- Purpose: close the upward-facing opening of a motor pod and keep rain off the controller board inside.
- Datum: centre of the pod's rim, z outward.
- Pod: 54 mm outside, 51 mm inside. Two lobes, flush with the rim, carry M2.5 threads 5.5 mm deep, at 23.2 mm from the centre on one diameter.
- Seal: a flat foam ring on the rim, 54 mm outside, 50.7 mm inside, 1 mm thick. It seals when squeezed by about 30%.
- Cable loops stand some 3 mm out of the rim.
- Half of the caps must let a green or red position lamp shine through.
- Knocks in handling, sun and rain.
- 800 a year.

Polycarbonate suits both duties: it takes knocks, and the same mould runs black or translucent green and red. The grade must be UV-stabilised, since plain polycarbonate yellows and turns brittle in the sun. At 800 a year a small mould is sensible.

The cap is a shallow dome, 54 mm across and 8 mm high, with a 1.5 mm top. That leaves 6.5 mm for the cable loops. The side is 3 to 3.4 mm thick, because the rim has room for both foam and lip; the mould must be fed there, or the thick side will sink. Its sides taper slightly and the top edge has a 5 mm radius.

A 0.7 mm rebate runs round the rim. The cap's face seats hard on the pod's lobes, so the 1 mm foam is always squeezed by 30%, however tight the screws are. A lip of 50.7 mm diameter reaches 1.5 mm into the pod and centres the cap; it is interrupted at the two lobes.

The dome is scalloped at the screws, down to pads 2 mm thick with 2.7 mm holes. Short screws then reach the threads, and their heads sit below the dome's top. They must be changed to screws with a dry nylon patch: the liquid thread-locker that the drone's screws into metal get cracks polycarbonate under stress.

The part in FreeCAD (millimetres):

```python
"""Pod cap."""

import math

import FreeCAD as App
import Part
from FreeCAD import Vector

M25_CLEAR = 2.7
POD_D = 54
CAP_SCREWS = [(16.4, 16.4), (-16.4, -16.4)]
CAP_H = 8
CAP_PAD = 2
CAP_LIP_D = 50.7
CAP_REBATE = 0.7
SHELL_WALL = 1.5


def scallop(x, y, z, width):
    """Round-ended slot from a screw outwards, widening by 2 degrees as it rises."""
    low = width / 2
    high = low + CAP_H * math.tan(math.radians(2))
    end = Part.makeCone(low, high, CAP_H, Vector(0, 0, 0), Vector(0, 0, 1), 180)
    profile = Part.makePolygon([
        Vector(-low, 0, 0),
        Vector(low, 0, 0),
        Vector(high, 0, CAP_H),
        Vector(-high, 0, CAP_H),
        Vector(-low, 0, 0),
    ])
    sides = Part.Face(profile).extrude(Vector(0, -math.hypot(x, y), 0))
    slot = end.fuse(sides).removeSplitter()
    slot.rotate(Vector(0, 0, 0), Vector(0, 0, 1), math.degrees(math.atan2(y, x)) + 90)
    slot.translate(Vector(x, y, z))
    return slot


def cap_body(wall=0.0):
    """The cap's dome, scalloped for its two screws; with a wall, the room under it."""
    radius, height = POD_D / 2 - 2 * wall, CAP_H - wall
    dome = Part.makeCone(radius, radius - 0.2 - 0.5 * wall, height)
    top = [e for e in dome.Edges if e.CenterOfMass.z > height - 0.01]
    dome = dome.makeFillet(5 - wall, top)
    for x, y in CAP_SCREWS:
        dome = dome.cut(scallop(x, y, 0 if wall else CAP_PAD, 5.4 + 2 * wall))
    return dome.removeSplitter()


def make_ring(outside, bore, height, z=0.0):
    base = Vector(0, 0, z)
    ring = Part.makeCylinder(outside / 2, height, base)
    return ring.cut(Part.makeCylinder(bore / 2, height, base))


cap = cap_body().cut(cap_body(SHELL_WALL))
cap = cap.cut(make_ring(POD_D + 1, CAP_LIP_D, CAP_REBATE))  # rebate for the gasket

# lip that centres it in the pod
lip = make_ring(CAP_LIP_D, CAP_LIP_D - 2 * 1.2, 1.5, -1.5)
gap = Part.makeBox(2 * POD_D, 20, 1.5, Vector(-POD_D, -10, -1.5))
gap.rotate(Vector(0, 0, 0), Vector(0, 0, 1), 45)
cap = cap.fuse(lip.cut(gap)).removeSplitter()

for x, y in CAP_SCREWS:
    cap = cap.cut(Part.makeCylinder(M25_CLEAR / 2, CAP_H + 4, Vector(x, y, -2)))

result = cap.removeSplitter()
Part.show(result)
```
